Driven rollers are linked by chains along the inside of a conveyor's rail. A guard covers them from above; we need its counterpart from below and from the lane's side. 200 a year.

Datum: the end stop's face (X = 0), the rail's inner face (Y = 0) and its top (Z = 0). Fifteen rollers of 50 mm diameter have their axes at Z = -33, the first at X = 34.6, then every 85.7 mm. They are dropped in from above. The chains lie between Y = 6 and 36 and hang to Z = -62. The guard's lip comes down at Y = 76 to 78, as far as Z = -24, and its end tab at X = 1,272 down to Z = -36. The rail's lower edge is at Z = -90.

The motor's chain comes up from a housing below, between X = 458 and 573, up to Y = 20. That housing spans X = 446 to 632 and Y = -36 to 36, where its wall on the lane's side is a 6 mm plate. Its top edge is at Z = -90.

The only load is a hand or a dropped tool.

A long trough with a floor, an inner wall and one end wall is laser-cut and folded from 2 mm S235. It is welded to the rail and painted with the frame.

The floor lies at Z = -86, over 20 mm under the chains and above the rail's lower edge. The rail's lower bend begins at Z = -84, level with the floor's top, so the seam is laid from above, on the flat. The inner wall stands at Y = 73 and rises to Z = -15, so the guard's lip overlaps it by 9 mm and no finger gets through.

Rollers come from above, so the wall has fifteen U-shaped notches open at the top. They are 54 mm wide, which leaves 2 mm round each tube.

At the infeed end the wall stops 2 mm below the guard's tab. The other end stays open, because the stop closes it.

For the motor's chain the floor has a cut-out of 176 × 26 mm, just inside the housing below.

A slot of 4 mm stays open between the floor and the housing's top edge, and the chain runs 12 mm behind it. ISO 13857 asks for 10 mm behind a slot of up to 6 mm but 20 mm behind a wider one. A floor 2 mm higher would leave a slot of just 6 mm, which welding can't keep from growing; this one has 2 mm to spare.

The model, in build123d:

```python
"""Chain tray. Y and Z start at the brief's datum; X = 0 lies 206 mm from the end stop's face, toward the infeed end."""

from build123d import *

CHAIN_PITCH = 9.525
ROLLERS = 15
ROLLER_D = 50
ROLLER_Z = 485
ROLLER_PITCH = 9 * CHAIN_PITCH
ROLLER_X = [(k - 2) * ROLLER_PITCH for k in range(ROLLERS)]
NEAR_Y = -950
BED_X0 = -198
BED_X1 = 1058
RAIL_Z1 = 518
END_PLATE_T = 8
DRIVE_X = (240, 426)
MOTOR_PLATE_Y = NEAR_Y + 30
GUARD_T = 2
GUARD_TAB = 38
COMB_D = ROLLER_D + 4
CHAIN_TRAY_Y = 73
CHAIN_TRAY_Z = (432, 503)  # the floor leaves a slot of 4 mm over the motor chain's housing


def block(x, y, z):
    return Solid.make_box(x[1] - x[0], y[1] - y[0], z[1] - z[0], Plane((x[0], y[0], z[0])))


def outline(points, radius=0):
    """A closed polygon; a third number in a corner is its own radius."""
    face = Face(Wire.make_polygon([p[:2] for p in points]))
    for p in points:
        if r := (p[2] if len(p) > 2 else radius):
            face = face.fillet_2d(r, [face.vertices().sort_by_distance((*p[:2], 0))[0]])
    return face if face.normal_at().Z > 0 else -face


def slot(about, length, width):
    with BuildSketch() as sketch:
        with Locations(about):
            SlotOverall(length, width)
    return sketch.sketch.face()


def upright_slot(about, length, width):
    return Pos(*about) * Rot(0, 0, 90) * slot((0, 0), length, width)


def folded(points, t):
    """The section of a strip of thickness t, folded square at the corners of a line that runs along its right-hand face."""
    ways = [(Vector(b) - Vector(a)).normalized() for a, b in zip(points, points[1:])]
    lefts = [Vector(-w.Y, w.X) * t for w in ways]
    turns = [a.cross(b).Z for a, b in zip(ways, ways[1:])]
    shifts = [lefts[0], *[a + b for a, b in zip(lefts, lefts[1:])], lefts[-1]]
    right = [(*p, r) for p, r in zip(points, [0, *[2 * t if s > 0 else t for s in turns], 0])]
    left = [(p[0] + s.X, p[1] + s.Y, r) for p, s, r in zip(points, shifts, [0, *[t if s > 0 else 2 * t for s in turns], 0])]
    return outline(right + left[::-1])


COVERED, AXLE_LEVEL = (BED_X0 - END_PLATE_T + 2, BED_X1 + END_PLATE_T), ROLLER_Z - RAIL_Z1

(x0, x1), (z0, z1), y, t, relief = COVERED, [z - RAIL_Z1 for z in CHAIN_TRAY_Z], CHAIN_TRAY_Y, GUARD_T, 2 * GUARD_T + 1
with BuildPart() as part:
    extrude(Plane.YZ.offset(x0) * folded([(0, z0), (y, z0), (y, z1)], t), x1 - relief - x0, dir=(1, 0, 0))
    extrude(Plane.XZ * folded([(x0, z0), (x1, z0), (x1, -GUARD_TAB)], t), y - relief, dir=(0, 1, 0))
    for x in ROLLER_X:  # the rollers drop in from above
        extrude(Plane.XZ.offset(-y) * upright_slot((x, 0), COMB_D - 2 * AXLE_LEVEL, COMB_D), t, dir=(0, -1, 0), mode=Mode.SUBTRACT)
    add(block((DRIVE_X[0] + 4, DRIVE_X[1] - 6), (0, MOTOR_PLATE_Y - NEAR_Y - 4), (z0, z0 + t)), mode=Mode.SUBTRACT)  # the motor's chain passes here

result = part.part
```
